Design the corner leg for the welded base of an oil-filled tank. Heights are from the shop floor. A flat foot bar, 50 mm wide and 12 mm thick, runs front to back under each end of the base. The long beam above is 40 mm square, with its underside at 100 mm and its outer face flush with the outside of the base. An end angle, 40 x 40 x 6 mm, joins the two beams. Its flat side is on top, and its upright side, flush with the beams' ends, reaches down to the same height. At the rear corners a post, 40 x 100 mm, starts at 75 mm and stands against the leg's outer side. Count on 3.5 kN down on one leg, if the floor is uneven, and some rocking front to back when people pull at the post. The base is oven coated after welding. Four per tank, 1,200 a year.

The height is settled: 100 - 12 = 88 mm. What remains is the section. I take 40 x 80 x 2 mm rectangular tube in S235, sawn square.

The 40 mm side fits on the 50 mm foot bar and leaves 5 mm each side for a fillet weld. The 80 mm side runs front to back. Half of it is under the beam and the rest reaches in under the end angle, which gives a long foot against rocking and a broad side to weld the post to.

Strength is no issue. If only the half under the beam carries, 3,500 N on about 230 mm² is 15 MPa.

A notch, 10 mm wide and 8 mm high, goes through the lower edge of one narrow side. Turned inward, it is out of sight. Beside the beam, the angle's upright covers only the outer 6 mm of the leg, and about 32 x 38 mm of the tube stays open at the top. Wash water gets in there before coating. With only a 4 mm hole at mid-height, it would stand 42 mm deep. The weld stops on either side of the notch, so that the tube drains right down to the foot bar.

CAD program (OpenSCAD, mm):

```openscad
// End leg. The origin is its middle, 56 mm above the shop floor; the +y side is turned inward.

$fn = 96;

NOTCH = [10, 8];  // width and height; drains the tube at the foot of one narrow side, and the weld stops on either side of it
TUBE = 40;
WALL = 2;
DECK = 140;  // top of the base
LEG_D = 80;
RUNNER = [50, 840, 12];

leg_length = DECK - TUBE - RUNNER[2];
eps = 0.01;

module rounded_bar(width, depth, length, r) {
    linear_extrude(length, center = true)
        offset(r = r)
            square([width - 2 * r, depth - 2 * r], center = true);
}

module bore() {
    rounded_bar(TUBE - 2 * WALL, LEG_D - 2 * WALL, leg_length + 2 * eps, WALL);
}

module notch() {
    translate([0, (LEG_D - WALL) / 2, -leg_length / 2 - eps])
        linear_extrude(NOTCH[1] + eps)
            square([NOTCH[0], WALL + 2 * eps], center = true);
}

difference() {
    rounded_bar(TUBE, LEG_D, leg_length, 2 * WALL);
    bore();
    notch();
}
```
